Design the front end of an electric cylinder, which guides the rod and bolts to the customer's machine. The datum is its joint with the barrel.
- Barrel: 75 mm square, bore 63 H7, M8 threads on a 56.5 mm square, 3 mm dowel 35 mm from the axis at 15°.
- Cap bolts: heads 13 x 24 mm, shanks 22 mm long, at least 16 mm of them in the barrel. The machine's M8 screws enter these heads, which must stay below the mounting face.
- Rod: 40 mm, in a bought bush 40 x 44 x 40, with a wiper for a 48 x 5 mm groove.
- A rubber ring, 57.15 x 44.45 x 12 mm, has its free face 13 mm behind the datum. It has a 1.9 mm bead at its foot, then a 55.8 mm neck.
- When the piston first touches its rear stop, the rod's end joint stands 60 mm ahead of the datum and must stay outside the wiper.
- Load 7.5 kN either way. The machine's plate is bored to suit. 500 a year.

The rod must run true to the barrel, so the 62.94 mm spigot and the 44 mm bush seat are turned in one chucking. At 500 a year I cut the cap from 6061 bar and then mill the square and its holes.

The bush sits from 5 to 45 mm ahead of the joint, and the wiper groove from 50 to 55. The nose ends at 57, short of the rod's joint. It is 55 mm across, which leaves 3.5 mm outside the wiper groove.

The square is 30 mm thick. Counterbores of 13.5 x 25 mm leave a 5 mm floor under each bolt head, so 17 mm of shank reaches the barrel and the head stays 1 mm below the face.

The spigot is 4 mm long. A 3 mm deep recess in it has a 55.8 mm lip with a 57.6 mm groove behind, where the rubber ring's bead snaps in.

CAD program (CadQuery, mm):

```python
"""Front cap."""

import math
import cadquery as cq

CHAMFER = 0.5
EDGE = 0.3
DRILL_POINT = 118
BODY, BODY_R, BORE = 75, 7, 63
CAP_L = 30
NOSE_D, NOSE_L = 55, 27
BOLT_SQUARE = 56.5
SPIGOT_PLAY = 0.06  # the caps centre in the bore that the piston runs in
SPIGOT = BORE - SPIGOT_PLAY
DOWEL_R = 35
DOWEL_ANGLE = 15
DOWEL_HOLE, DOWEL_DEPTH, DOWEL_DRILL, DOWEL_DRILL_DEPTH = 3.03, 5.3, 2.8, 7  # a slip fit, shut in between two blind holes
CAP_HOLE, CAP_CBORE, CAP_CBORE_DEPTH = 8.4, 13.5, 25
FRONT_BUMPER_LIP = 55.8
BUMPER_SEAT, BEAD_GROOVE_W, BEAD_GROOVE_DEPTH = 3, 2, 0.9
FRONT_SPIGOT_L = 4
BUSH_OD = 44
BUSH_L = 40
ROD_CLEAR = 41
WIPER_OD, WIPER_W, WIPER_LIP_BORE, WIPER_LIP = 48, 5, 44, 2  # groove for a DHS 40 wiper
WIPER_LAND = 5
BUSH_LEAD_BORE = 45


def polar(radius, angle):
    return radius * math.cos(math.radians(angle)), radius * math.sin(math.radians(angle))


DOWEL_AT = polar(DOWEL_R, DOWEL_ANGLE)


def point_length(d):
    return d / 2 / math.tan(math.radians(DRILL_POINT / 2))


def revolved(points):
    """A closed outline of (radius, z), revolved about Z."""
    return cq.Workplane("XZ").polyline(points).close().revolve(360, (0, 0, 0), (0, 1, 0))


FRONT_CAP_END = CAP_L + NOSE_L
WIPER_Z = FRONT_CAP_END - WIPER_LIP - WIPER_W
BUSH_Z = WIPER_Z - WIPER_LAND - BUSH_L
FRONT_CAP_FLOOR = BUMPER_SEAT - FRONT_SPIGOT_L
GROOVE_R = FRONT_BUMPER_LIP / 2 + BEAD_GROOVE_DEPTH

FRONT_CAP_SEAT = [
    (FRONT_BUMPER_LIP / 2 + EDGE, -FRONT_SPIGOT_L),
    (FRONT_BUMPER_LIP / 2, EDGE - FRONT_SPIGOT_L),
    (FRONT_BUMPER_LIP / 2, FRONT_CAP_FLOOR - BEAD_GROOVE_W),
    (GROOVE_R, FRONT_CAP_FLOOR - BEAD_GROOVE_W),
    (GROOVE_R, FRONT_CAP_FLOOR),
    (BUSH_LEAD_BORE / 2, FRONT_CAP_FLOOR),
    (BUSH_LEAD_BORE / 2, BUSH_Z - 1.5),
    (BUSH_OD / 2, BUSH_Z),
    (BUSH_OD / 2, BUSH_Z + BUSH_L),
    (ROD_CLEAR / 2, BUSH_Z + BUSH_L),
]
FRONT_CAP_MOUTH = [
    (ROD_CLEAR / 2, WIPER_Z),
    (WIPER_OD / 2, WIPER_Z),
    (WIPER_OD / 2, WIPER_Z + WIPER_W),
    (WIPER_LIP_BORE / 2, WIPER_Z + WIPER_W),
    (WIPER_LIP_BORE / 2, FRONT_CAP_END - EDGE),
    (WIPER_LIP_BORE / 2 + EDGE, FRONT_CAP_END),
]

spigot = cq.Workplane("XY").circle(SPIGOT / 2).extrude(-FRONT_SPIGOT_L).faces("<Z").chamfer(CHAMFER)
nose = (
    cq.Workplane("XY", origin=(0, 0, CAP_L))
    .circle(NOSE_D / 2)
    .extrude(NOSE_L)
    .faces(">Z")
    .chamfer(CHAMFER)
)
bore = revolved([(0, -FRONT_SPIGOT_L), *FRONT_CAP_SEAT, *FRONT_CAP_MOUTH, (0, FRONT_CAP_END)])
dowel_hole = revolved([
    (0, 0),
    (DOWEL_HOLE / 2 + EDGE, 0),
    (DOWEL_HOLE / 2, EDGE),
    (DOWEL_HOLE / 2, DOWEL_DEPTH),
    (DOWEL_DRILL / 2, DOWEL_DEPTH),
    (DOWEL_DRILL / 2, DOWEL_DRILL_DEPTH),
    (0, DOWEL_DRILL_DEPTH + point_length(DOWEL_DRILL)),
]).translate((*DOWEL_AT, 0))

cap = (
    cq.Workplane("XY")
    .rect(BODY, BODY)
    .extrude(CAP_L)
    .edges("|Z")
    .fillet(BODY_R)
    .faces(">Z")
    .chamfer(CHAMFER)
    .union(spigot)
    .union(nose)
    .cut(bore)
    .copyWorkplane(cq.Workplane("XY", origin=(0, 0, CAP_L)))
    .rect(BOLT_SQUARE, BOLT_SQUARE, forConstruction=True)
    .vertices()
    .cboreHole(CAP_HOLE, CAP_CBORE, CAP_CBORE_DEPTH)
    .cut(dowel_hole)
)

result = cap
```
